Each cabinet drawer has two of these walls, left and right, and 12,000 are needed a year. The wall stands between a front plate and a back plate whose facing surfaces are 374.8 mm apart. Heights are from the wall's middle. Both plates have slots 1.2 mm wide and 13.6 mm high, centred at -57.8 and 33.2 mm, and an M4 thread 8 mm inside the wall's outer face at 63 mm. The moving rail of a ball slide fixes to the outer face at mid-height, by holes 140 mm to either side of the wall's centre. The drawer's floor, a separate panel with edges turned down 15 mm, slides in from behind and must be carried along its length. Half of a 100 N load rests on the wall, and a 100 N tug on the drawer passes through it. Hands brush its upper edge.

One piece serves left and right if its two ends are alike, so everything is mirrored about the centre. That halves the number of parts to store.

The wall is 374.8 x 150 mm in 0.6 mm DC01, laser cut and folded. At each end two hooks stand out in the plane of the sheet, so no bend affects where they sit. Their noses point up and leave a 1 mm throat for the 0.6 mm plate and its coating. One screw at each end, through a 15 mm flange near the top, keeps the hooks from dropping out. Its hole is 5.5 mm, to take up bend scatter.

The lower edge folds in 12 mm and up 6 mm, a channel that carries the floor and stiffens the wall. The upper rim is hemmed for the hands. Two 4.2 mm holes take the rivets of the slide rail.

The model, in OpenSCAD:

```openscad
// Drawer side, lying on its outer face: x runs along it, y up it from its middle, z into the drawer.

$fn = 96;
eps = 0.01;

T = 0.6;
BEND_R = 1.0; // inside; thicker sheet bends at its thickness
RELIEF = 2; // notch at the ends of a bend
HEM = 5; // its inside radius is half the thickness
TAB_W = 8;
TAB_R = 1.5;
// a tab with a nose; the coats take 0.3 of the throat
HOOK_L = 5;
HOOK_H = 5;
THROAT = T + 0.4;
PLAY_HOLE = 5.5; // under a flanged head or a washer: takes up the scatter of the bends
RIVET_HOLE = 4.2;
WIDTH = 450;
DEPTH = 400;
STILE = 22;
OPENING = WIDTH - 2 * STILE;
FRONT_D = 22; // depth of the drawer's front
INNER_D = 12;
SLIDE_L = 350;
SLIDE_W = 12.7;
SLIDE_FLOAT = 0.5; // the coats take 0.15 of the float
SLIDE_ROOM = SLIDE_W + SLIDE_FLOAT;
DRAWER_HOLES = [35, 175, 315];
SLIDE_Y = -DEPTH / 2 + FRONT_D + 1; // front end
BOX_W = OPENING - 2 * SLIDE_ROOM;
BOX_H = 150;
BOX_FRONT_Y = -DEPTH / 2 + FRONT_D - INNER_D + T;
BOX_Y = SLIDE_Y + SLIDE_L / 2;
BOX_L = 2 * (BOX_Y - BOX_FRONT_Y);
END_FLANGE = 15;
END_FLANGE_L = 22;
// near the top of the front plate, where the pull comes in
BOX_SCREW_X = BOX_W / 2 - 8;
BOX_SCREW_Z = BOX_H / 2 - 12;
HOOK_Z = [-55, 36];
CHANNEL_W = 12;
CHANNEL_H = 6;

outer_r = BEND_R + T;
end = BOX_L / 2;
edge = BOX_H / 2;
flange_z = BOX_H / 2 - RELIEF - END_FLANGE_L / 2;

// Points of an arc about c, from angle a to angle b
function arc(c, r, a, b) =
    let (n = ceil(abs(b - a) * $fn / 360))
    [for (i = [0:n]) let (t = a + (b - a) * i / n) c + r * [cos(t), sin(t)]];

// Flat sheet between the long bends, notched for the end flanges
module sheet() {
    linear_extrude(T)
        difference() {
            square([BOX_L, BOX_H - 2 * RELIEF], center = true);
            for (x = [-end, end])
                translate([x, flange_z])
                    square([2 * RELIEF, END_FLANGE_L + 2 * RELIEF], center = true);
        }
}

// Hem: the edge folded back on itself
module hem() {
    radius = 1.5 * T;
    c = [edge - radius, radius];
    rotate([90, 0, 90])
        linear_extrude(2 * (end - 2 * RELIEF), center = true)
            polygon(concat(
                [[edge - RELIEF - eps, 0]],
                arc(c, radius, -90, 90),
                [[edge - HEM, 2 * radius], [edge - HEM, 2 * radius - T]],
                arc(c, radius - T, 90, -90),
                [[edge - RELIEF - eps, T]]
            ));
}

// Channel: a flange with a return
module channel() {
    low = [-edge + outer_r, outer_r];
    high = [-edge + outer_r, CHANNEL_W - outer_r];
    rotate([90, 0, 90])
        linear_extrude(2 * end, center = true)
            polygon(concat(
                [[-edge + RELIEF + eps, 0]],
                arc(low, outer_r, 270, 180),
                arc(high, outer_r, 180, 90),
                [[-edge + CHANNEL_H, CHANNEL_W], [-edge + CHANNEL_H, CHANNEL_W - T]],
                arc(high, BEND_R, 90, 180),
                arc(low, BEND_R, 180, 270),
                [[-edge + RELIEF + eps, T]]
            ));
}

module end_flange() {
    c = [end - outer_r, outer_r];
    translate([0, flange_z, 0])
        rotate([90, 0, 0])
            linear_extrude(END_FLANGE_L, center = true)
                polygon(concat(
                    [[end - RELIEF - eps, 0]],
                    arc(c, outer_r, -90, 0),
                    [[end, END_FLANGE], [end - T, END_FLANGE]],
                    arc(c, BEND_R, 0, -90),
                    [[end - RELIEF - eps, T]]
                ));
}

// Stands out along x from an edge, its nose along y; its root runs back into the sheet
module hook() {
    root = -2 * TAB_R;
    linear_extrude(T)
        offset(r = TAB_R) offset(delta = -TAB_R)
            polygon([
                [root, -TAB_W / 2],
                [HOOK_L, -TAB_W / 2],
                [HOOK_L, TAB_W / 2 + HOOK_H],
                [THROAT, TAB_W / 2 + HOOK_H],
                [THROAT, TAB_W / 2],
                [root, TAB_W / 2]
            ]);
}

difference() {
    union() {
        sheet();
        hem();
        channel();
        for (m = [0, 1])
            mirror([m, 0, 0]) {
                end_flange();
                for (z = HOOK_Z)
                    translate([end, z, 0])
                        hook();
            }
    }

    // Screw holes through both end flanges
    translate([0, BOX_SCREW_Z, BOX_W / 2 - BOX_SCREW_X])
        rotate([90, 0, 90])
            cylinder(d = PLAY_HOLE, h = 2 * BOX_L, center = true);

    // Rivet holes for the slide
    for (i = [0:2:len(DRAWER_HOLES) - 1])
        translate([DRAWER_HOLES[i] - SLIDE_L / 2, 0, -eps])
            cylinder(d = RIVET_HOLE, h = T + 2 * eps);
}
```
